- This terminal brings 530 A from a supply cable to the inner end of a choke's foil winding. Each choke has three, 107 mm apart.
- Datum: the lower rear edge of the glass tube on which the coil is wound. Its rear face has a flat 37 mm wide.
- The copper foil starts on that face, between 5 and 145 mm up, and must be joined over its full width. All turns then lie over the joint.
- The coil's cover is 160 mm up at its top and ends 46 mm behind the datum. The terminal leaves over it.
- The cable has an M20 lug. Its hole lies 104 mm behind the datum.
- Room: up to 154 mm behind the datum. An earthed steel clamp begins 188 mm up; keep 5.5 mm clear.
- A fitter's 200 N, up or down at the lug hole, must not bend it for good.
- Fault: 13 kA for one second.
- Still air at 40 °C, no fan.
- Quantity: 3,000 a year.

The foil needs an upright leg and the cable a level tongue, so the terminal is one L of copper, laser-cut and bent once. The inside radius is 5 mm, one thickness.

The section is 36 x 5 mm. It fits the tube's flat and carries 530/180 = 2.9 A/mm². In the fault it carries 72 A/mm², which warms it by about 35 K in the second.

Upward load sets the thickness. 200 N acts 99 mm from the leg, and 200 × 99/150 = 132 MPa. Half-hard copper yields at about 180 MPa. A 4 mm bar would see 208 MPa and stay bent. The foil is cold welded on, since brazing would soften the copper.

The leg reaches down to 5 mm, so the weld takes in the whole foil. The tongue rests on the cover, which shortens the lever for a downward load. It is 122 mm long with a 21 mm hole 18 mm from its tip, leaving 7.5 mm of copper at the tip and on either side. The lug carries the current past the hole. Its contact face is tinned.

The part in CadQuery (millimetres):

```python
"""Start bar, drawn upside down: the origin lies 165 mm above the datum, and z points down."""

import cadquery as cq

COIL_H = 160
MARGIN = 5  # aramid edge strips, as thick as the foils and wound in beside them, make both ends solid
BAR_W, BAR_T = 36, 5  # 2.9 A/mm2; the upward load at the lug sets the thickness
START_LEG = BAR_T + COIL_H - MARGIN
START_TONGUE = 122
START_HOLE = 21
HOLE_FROM_TIP = 18


def bent_angle(width, flange, upright, thickness):
    """Heel on the x axis, flange along y, upright along z."""
    part = (
        cq.Workplane("YZ")
        .polyline([
            (0, 0),
            (flange, 0),
            (flange, thickness),
            (thickness, thickness),
            (thickness, upright),
            (0, upright),
        ])
        .close()
        .extrude(width / 2, both=True)
    )
    for corner, radius in (((0, 0, 0), 2 * thickness), ((0, thickness, thickness), thickness)):
        part = part.edges("|X").edges(cq.selectors.NearestToPointSelector(corner)).fillet(radius)  # a radius that the brake can bend
    return part


tongue = START_TONGUE
leg = START_LEG
hole = START_HOLE

result = (
    bent_angle(BAR_W, tongue, leg, BAR_T)
    .faces("<Z")
    .workplane(origin=(0, tongue - HOLE_FROM_TIP, 0))
    .hole(hole)
)
```
